A rope holds a row of beads tight and so keeps a milking cup upright. The saddle joins the last bead to the cup, and is where the rope turns back. Datum: the last bead's end face, at its centre.

- The bead is 36 × 48 outside. A tapered rim, 29.6 × 41.6 at its root and 23.2 × 35.2 inside, stands 3.5 out of its face.
- The cup is an upright tube of 42.4, its axis 40 away.
- A round boss of 15.9 on the cup, tapped M6, points to the bead. It is 8 below the centre and ends 7 from the datum.
- One 3 mm rope arrives as two strands, 18 apart and 8 above the centre, pulled with 104 N in all. It must turn without a kink and slip freely.
- Milk, dip, acid and alkali.
- Make 1,200 a year.

The rope slides here, so I choose acetal, which is slippery and stands the wash. At 1,200 a year, with this many small features in one piece, moulding beats machining.

The body continues the bead's 36 × 48 mm outline with walls of about 3 mm, which thin to 2.5 mm toward the cup. A web from 4 to 7 mm divides it. On the bead's side is a recess 30 × 42 mm and 4 mm deep, which takes the rim and also the 3.3 mm head of an M6 button screw. On the other side the web seats on the cup's boss.

The rope passes the web through two 4.2 mm holes and turns over a half-round bridge of 13.7 mm diameter. The holes widen to 4.35 mm at the bridge, so their inner edges are 18 − 4.35 = 13.65 mm apart. Outside a bridge of 13.2 mm they would stand 0.2 mm proud, and each strand would bend some 13° over one. At 13.7 mm the bridge covers them by 0.025 mm a side, which the mould's pins slip past. Each strand then bends by only 1° where it enters its hole, and makes its turn on the bridge.

The far end is hollowed to the tube's 42.4 mm, which stops the cup from twisting on its single screw. For the mould, walls have 1° of draft, holes taper slightly, and 1.5 mm fillets join web and walls.

The model, in CadQuery:

```python
"""Cup saddle. Hollowed to the cup's shell and screwed to its boss. The rope's bight lies over the bridge.
From the datum, z points to the cup and y points up."""

import math
import cadquery as cq

CLEAR = {3: 3.4, 4: 4.5, 5: 5.5, 6: 6.6, 8: 9, 10: 11, 12: 13.5}  # ISO 273 medium
ROPE_Z = 46
ROPE_GAUGE = 18
ROPE_HOLE = 4.2
CUP_SCREW_Z = 30
SEGMENT, SEGMENTS, SEGMENT_Z, SEGMENT_WALL = (36, 48, 19), 5, 38, 3
SADDLE_WEB = (4, 7)
SEGMENT_FILLET = SEGMENT_WALL / 2  # between the walls and the web, in segments and saddles
CUP_X = 135
CUP_SHELL = (42.4, 1.6)
SADDLE_REACH = CUP_X - SEGMENTS * SEGMENT[2]


def segment_section(by=0):
    return cq.Sketch().rect(SEGMENT[0] - 2 * by, SEGMENT[1] - 2 * by).vertices().fillet(9 - by)


def pan(by, depth, draft):
    """A drafted body on the segment's section, with every side moved inward."""
    end = segment_section(by + depth * math.tan(math.radians(draft)))
    return (
        cq.Workplane("XY")
        .placeSketch(segment_section(by), end.moved(cq.Location(cq.Vector(0, 0, depth))))
        .loft(ruled=True)
    )


def rope_ways():
    """In a segment's section."""
    return [(side * ROPE_GAUGE / 2, ROPE_Z - SEGMENT_Z) for side in (-1, 1)]


def saddle_socket():
    """Takes the last segment's rim, and the screw's head."""
    return pan(SEGMENT_WALL, SADDLE_WEB[0], 1).faces(">Z").edges().fillet(SEGMENT_FILLET)


(low, high), bridge = SADDLE_WEB, ROPE_GAUGE - ROPE_HOLE - 0.1  # just covers the holes' inner edges, which would kink the rope

cup = cq.Workplane("XZ", origin=(0, 0, SADDLE_REACH)).circle(CUP_SHELL[0] / 2).extrude(50, both=True)
pocket = (
    pan(SEGMENT_WALL + 0.3, SADDLE_REACH, -1)
    .faces("<Z").edges().fillet(SEGMENT_FILLET)
    .translate((0, 0, high))
)
rope_bridge = (
    cq.Workplane("XY", origin=(0, ROPE_Z - SEGMENT_Z, high))
    .polyline([(0, -2.4), (bridge / 2, -2), (bridge / 2, 2), (0, 2.4)])
    .close()
    .revolve(360, (0, 0, 0), (0, 1, 0))
)

saddle = (
    pan(0, SADDLE_REACH - 13, 1)
    .cut(cup)
    .cut(pocket)
    .union(rope_bridge)
    .cut(saddle_socket())
)
for diameter, points in ((ROPE_HOLE, rope_ways()), (CLEAR[6], [(0, CUP_SCREW_Z - SEGMENT_Z)])):
    for x, y in points:
        hole = (
            cq.Workplane("XZ", origin=(x, y, 0))
            .polyline([(0, low), (diameter / 2, low), ((diameter + 0.15) / 2, high), (0, high)])
            .close()
            .revolve(360, (0, 0, 0), (0, 1, 0))
        )
        saddle = saddle.cut(hole)

result = saddle
```
